Fingers alone must tighten this wing nut, which closes a ring-shaped clamp round a vacuum joint.

- Runs on a 1/4-20 UNC stainless bolt that passes right through and stands 26.4 mm beyond the nut's bearing face when tight.
- Bears on a loose stainless washer, 11.9 mm outside and 6.5 mm bore.
- Takes 2 N·m from the hand and 1.58 kN of thrust.
- Turns beside the clamp's round body, which lies 7.7 mm from the bolt's axis at the bearing face, 10.3 mm at 5 mm up and 14.4 mm at 10.2 mm up.
- Sweeps no more than 32 mm across, because other fittings stand close.
- Works beside joints at 150 °C, briefly 200 °C.
- Sheds no particles in a clean room; wiped with isopropanol.

Plan for 50,000 a year at low cost.

Zinc is the usual cheap casting for a wing nut, but it creeps at these temperatures, so this is die-cast aluminium A380. Electroless nickel covers it, thread included, to keep soft aluminium from rubbing on the stainless bolt.

A wing of full width at the bearing face would strike the clamp's body. The outer edges therefore bow outward: 11.7 mm from the axis at 10.2 mm up, where 14.4 mm is free, and 13.8 mm at 19.5 mm up. The 27.6 mm span turns 2 N·m into 72 N on each wing's edge. Above the hub the wings stand 9.8 mm apart, so the bolt passes between them.

The hub tapers from 10.4 to 8.8 mm and is 11.4 mm tall, giving about nine turns of thread to share the thrust. The die parts through the 3.8 mm wings. Their rims are rounded, and a recess 0.7 mm deep in each side thins the web to 2.4 mm, with sloping walls for the draw.

The model, in CadQuery:

```python
"""Wing nut."""

import math

import cadquery as cq

BOLT_D = 6.35
HUB_D, HUB_TOP_D, HUB_H = 10.4, 8.8, 11.4
HUB_EDGE = 0.4
NUT_COUNTERSINK = 6.9
WING_SPAN, WING_GAP, WING_H, WING_T = 27.6, 9.8, 22.5, 3.8
WING_BOW_R, WING_BOW_H = 22, 19.5  # outer edge: its radius, and the height of its widest place
WING_ROOT_H = 10.2
WING_CORNER, WING_EDGE, WING_BLEND = 1.8, 1, 0.8
RECESS_RIM, RECESS_DEEP, RECESS_SLOPE, RECESS_CORNER = 1.3, 0.7, 53, 1


def wing_outline(inside, rim=0, y=0):
    """One wing from x = inside outwards, or with a rim the recess in it."""
    bow_x = WING_SPAN / 2 - WING_BOW_R
    bow_r = WING_BOW_R - rim
    top = WING_H - rim
    return (
        cq.Workplane("XZ", origin=(0, y, 0))
        .moveTo(inside, top)
        .lineTo(bow_x + math.sqrt(bow_r**2 - (top - WING_BOW_H) ** 2), top)
        .threePointArc(
            (bow_x + bow_r, WING_BOW_H),
            (inside, WING_BOW_H - math.sqrt(bow_r**2 - (inside - bow_x) ** 2)),
        )
        .close()
    )


def recess_outline(inset, y):
    """The recess at one depth, drawn in by inset from its rim."""
    rim = RECESS_RIM + inset
    wire = wing_outline(WING_GAP / 2 + rim, rim, y).val()
    return wire.fillet2D(RECESS_CORNER - inset, wire.Vertices())


def nut_body():
    """The wing nut without its hole."""
    # Wings
    gap = cq.Workplane("XY", origin=(0, 0, WING_ROOT_H)).box(
        WING_GAP, 2 * WING_T, WING_H, centered=(True, True, False)
    )
    wing = (
        wing_outline(HUB_D / 4)
        .extrude(WING_T / 2, both=True)
        .cut(gap)
        .edges("|Y")
        .edges(">Z")
        .fillet(WING_CORNER)
        .edges("|Y")
        .edges(cq.selectors.NearestToPointSelector((WING_GAP / 2, 0, WING_ROOT_H)))
        .fillet(HUB_EDGE)
        .faces("|Y")
        .edges("not <X")
        .fillet(WING_EDGE)
    )
    wings = wing.union(wing.rotate((0, 0, 0), (0, 0, 1), 180))

    # Hub
    hub = (
        cq.Workplane("YZ")
        .polyline([(0, 0), (HUB_D / 2, 0), (HUB_TOP_D / 2, HUB_H), (0, HUB_H)])
        .close()
        .revolve(360, (0, 0, 0), (0, 1, 0))
        .edges("%CIRCLE")
        .fillet(HUB_EDGE)
    )
    nut = (
        wings.union(hub)
        .faces("%CONE")
        .edges()
        .filter(lambda edge: abs(edge.Center().x) > HUB_D / 4)
        .fillet(WING_BLEND)
    )

    # A recess in each side of each wing
    inset = RECESS_DEEP * math.tan(math.radians(RECESS_SLOPE))
    dish = cq.Workplane(
        obj=cq.Solid.makeLoft(
            [
                recess_outline(0, -WING_T / 2),
                recess_outline(inset, -WING_T / 2 + RECESS_DEEP),
            ],
            True,
        )
    )
    for side in (dish, dish.mirror("XZ")):
        nut = nut.cut(side).cut(side.rotate((0, 0, 0), (0, 0, 1), 180))
    return nut


result = (
    nut_body()
    .faces("<Z")
    .workplane(origin=(0, 0, 0))
    .cskHole(BOLT_D, NUT_COUNTERSINK, 90)
)
```
